At the side of a robot's wrist, a cross shaft with a mitre gear ends in a 6202 bearing (15x35x11), and a part is needed that carries this bearing, takes up to 1.0 kN of thrust outward, and closes the grease-filled gear room. Depths run from the outer face of the cast head, which is 84 mm across and has a 48 mm bore: the bearing lies from 2 mm inside to 9 mm outside, followed by a shim pack of 25x35 about 2 mm thick, while the shaft's 18 mm washer and screw head reach 14 mm outside. The shaft turns at up to 3,610 rpm, old grease has to get out at this end, and 300 are built yearly.

Everything round is on one axis, so this is a turned part, from 6061-T6. A spigot of 47.96 mm, 2 mm long, centres it in the head's bore.

The bearing seat is 35.01 mm, a slip fit, because only the inner ring is pressed at this speed. It ends 11 mm outside the head's face: bearing and shims fill it exactly, so the shims take out the end play and the thrust goes straight into the floor. Beyond it, a 26 mm recess goes on to 15 mm and clears the screw head by about 1 mm.

The flange is 79 mm across, inside the head's 84, and 22 thick. Four M6 screws on a 63 mm circle hold it, with their heads sunk by 7 mm. A 10 mm port in the centre takes a screw plug and lets old grease out. Sealant closes the face, which has no room for an O-ring.

The part in build123d (millimetres):

```python
"""Mitre cover. Takes the cross shaft's thrust, on shims that leave it no end play."""

import math
from typing import NamedTuple
from build123d import *

CENTRE = ((0, 0),)


def at_angle(radius, angle):
    return radius * math.cos(math.radians(angle)), radius * math.sin(math.radians(angle))


def bolt_circle(d, count, start=0):
    return tuple(at_angle(d / 2, start + 360 * k / count) for k in range(count))


PLAY = 0.04
SLIP = 0.01  # on the housing of a small, fast bearing (H6): only its inner ring is pressed, which takes 0.01 of its C3 clearance
SHIM = 2  # a pack of DIN 988 rings, picked in steps of 0.05
CLEAR = {3: 3.4, 4: 4.5, 5: 5.5, 6: 6.6, 8: 9, 10: 11, 12: 13.5, 16: 17.5, 20: 22}


class Ring(NamedTuple):
    bore: float
    d: float
    width: float


class Spur(NamedTuple):
    module: float
    teeth: int
    start: float
    end: float

    @property
    def tip(self):
        return self.module * (self.teeth + 2)


class Bevel(NamedTuple):
    teeth: int
    mate: int
    face: float
    back: float  # mounting distance
    hub: float
    bore: float
    module: float = 2


def centres(a, b):
    return a.module * (a.teeth + b.teeth) / 2


COVER_BEARING = Ring(15, 35, 11)
MITRE = Bevel(16, 16, 9, 32, 24, 15, 2.5)
UPRIGHT_PINION, FLANGE_GEAR = Spur(1.5, 28, 102, 119), Spur(1.5, 76, 0, 15)  # like the mitre gears they run in grease, at under 8 m/s
UPRIGHT_Y = -centres(UPRIGHT_PINION, FLANGE_GEAR)
YOKE_HEAD_TO = -112
MITRE_ROOM, MITRE_COVER, MITRE_COVER_HOLES, MITRE_COVER_HEADS = 48, (79, 22), bolt_circle(63, 4, 45), 15


def revolved(outline, rounds=()):
    """A body about z from (diameter, z) corners; rounds: (index of a corner, radius)."""
    with BuildPart() as body:
        with BuildSketch(Plane.XZ) as half:
            with BuildLine():
                Polyline(*[(d / 2, z) for d, z in outline], close=True)
            make_face()
            for k, radius in rounds:
                fillet(half.vertices().sort_by_distance((outline[k][0] / 2, outline[k][1], 0))[0], radius)
        revolve(axis=Axis.Z)
    return body.part


def turned(start, outside, inside=(), lead=0.5):
    """A stepped body about z. Steps are (diameter, up to z); its outer corners and its mouths have lead-in chamfers."""
    def corners_of(steps):
        return [Vector(d / 2, z) for (d, to), since in zip(steps, [start, *(z for _, z in steps)]) for z in (since, to)]

    points = corners_of(outside) + corners_of(inside or [(0, outside[-1][1])])[::-1]
    outline, hidden = [], corners_of(inside)[1:-1]
    for before, corner, after in zip(points[-1:] + points, points, points[1:] + points[:1]):
        a, b = corner - before, after - corner
        size = min(lead, a.length / 3, b.length / 3)
        outline += [corner - a.normalized() * size, corner + b.normalized() * size] if corner.X and size > 0.2 and a.cross(b).Z > 0 and corner not in hidden else [corner]
    return revolved([(2 * p.X, p.Y) for p in outline])


def sink(face, outline, at):
    tool = revolved([(0, 0), *((d, -depth) for d, depth in outline)])
    add([face.location * Pos(x, y) * tool for x, y in at], mode=Mode.SUBTRACT)


def bore(face, *steps, at=CENTRE, lead=0):
    """Cuts flat-bottomed steps (diameter, depth) into a face of the piece being built; lead chamfers the mouth."""
    outline = [(d, z) for (d, depth), since in zip(steps, [lead, *(z for _, z in steps)]) for z in (since, depth)]
    sink(face, [(steps[0][0] + 2 * lead, 0)] * bool(lead) + outline + [(0, steps[-1][1])], at)


COVER_BEARING_Z = MITRE.back - UPRIGHT_Y
CROSS_WASHER_Z = COVER_BEARING_Z + COVER_BEARING.width

start, seat, thick = COVER_BEARING_Z + YOKE_HEAD_TO, CROSS_WASHER_Z + SHIM + YOKE_HEAD_TO, MITRE_COVER[1]
with BuildPart() as cover:
    add(turned(start, [(MITRE_ROOM - PLAY, 0), MITRE_COVER], [(COVER_BEARING.d + SLIP, seat), (26, seat + 4), (10, thick)]))
    bore(Plane.XY.offset(thick), (11, thick - MITRE_COVER_HEADS), (CLEAR[6], thick), at=MITRE_COVER_HOLES)

result = cover.part
```
